This lever keeps a centrifuge's lid shut until a solenoid draws it back. Datum: its 4 mm pivot; y points to the rear, z up.

1. The lid's tongue comes down with its front face at y = 1. A barb on it reaches forward to y = −1.5, with its top at z = 21 when shut. Overlap should be at least 2 mm, with about 1 mm of play above the barb.
2. The closing lid pushes the lever aside by itself; the barb has a 45° lead-in.
3. Solenoid plunger: a 2 mm cross pin at y = −16, z = 0, in a slot 3 mm wide. It pulls 3 mm down with 8 N; a spring pushes it up with 4.7 N.
4. A 3 mm pin, pressed in at y = 0.5, z = −18, works a switch.
5. A locked lid may be pulled up with 50 N.
6. Liquid drips on it.

Make 3,000 a year.

Every function lies in one plane, so a flat lever is enough: hook above, fork in front, leg below. It is cut by laser from 2 mm stainless steel, which needs no coating under the drips and leaves 1 mm of play in the plunger's slot. The 4.2 mm pivot hole and the pin's press hole are drilled.

The hook's underside is at z = 22, 1 mm over the barb, and its nose reaches y = 0.7, which gives 2.2 mm of overlap. Its top slopes at 45° to meet the barb's lead-in. Three millimetres of plunger travel turn the lever 10.6° and draw the hook 4 mm forward, well clear of the barb.

The neck beside the barb is 5.1 mm wide. A 50 N pull at the nose bends it at 50 × 5.3 / 8.6 = 31 MPa, plus 5 MPa of tension, far below yield.

The fork is an open 2.3 mm slot, because the cross pin slides in it as the lever turns.

The part in build123d (millimetres):

```python
"""Pawl. Flat, about its pivot: x here is the brief's y, and y its z. The hook is at +y, the forked tail points to -x, and the leg toward -y carries the pin for the lock switch.
The constants are places in the whole machine, where the pivot is at (-113, 73); the outline is drawn from the pivot."""

from math import radians, tan
from build123d import *

TONGUE_Y = -112
BARB, BARB_Z = 2.5, 94
RAMP = 45
LOCK_T = 2
PIVOT, PIVOT_D, LATCH_PLAY = (-113, 73), 4, 1
SOLENOID_Y = -129
PAWL_PIN = (-112.5, 55)
PAWL_PIN_SIZE = (3, 20)

nose, hook, tail = TONGUE_Y - 0.3 - PIVOT[0], BARB_Z + LATCH_PLAY - PIVOT[1], SOLENOID_Y - PIVOT[0]
pin, ramp = Vector(PAWL_PIN) - Vector(PIVOT), 3.5 * tan(radians(RAMP))
with BuildPart() as pawl:
    with BuildSketch() as outline:
        Polygon((0, -3.2), (3.5, 3), (nose - BARB - 0.3, 12), (nose - BARB - 0.3, hook), (nose, hook), (nose, hook + 0.8), (nose - ramp, hook + 4.3),
                (-7, hook + 4.3), (-8, 3.1), (tail - 2.2, 3.1), (tail - 2.2, -3.2), align=None)
        fillet(outline.vertices().filter_by_position(Axis.X, -8, -7), 2)
        Circle(5)
        SlotCenterPoint(pin / 2, pin, 6.4)
        Circle(PIVOT_D / 2 + 0.1, mode=Mode.SUBTRACT)
        with Locations(pin):
            Circle(PAWL_PIN_SIZE[0] / 2, mode=Mode.SUBTRACT)
        with Locations((tail - 2, 0)):
            SlotOverall(7.5, 2.3, mode=Mode.SUBTRACT)
    extrude(amount=LOCK_T)

result = pawl.part
```
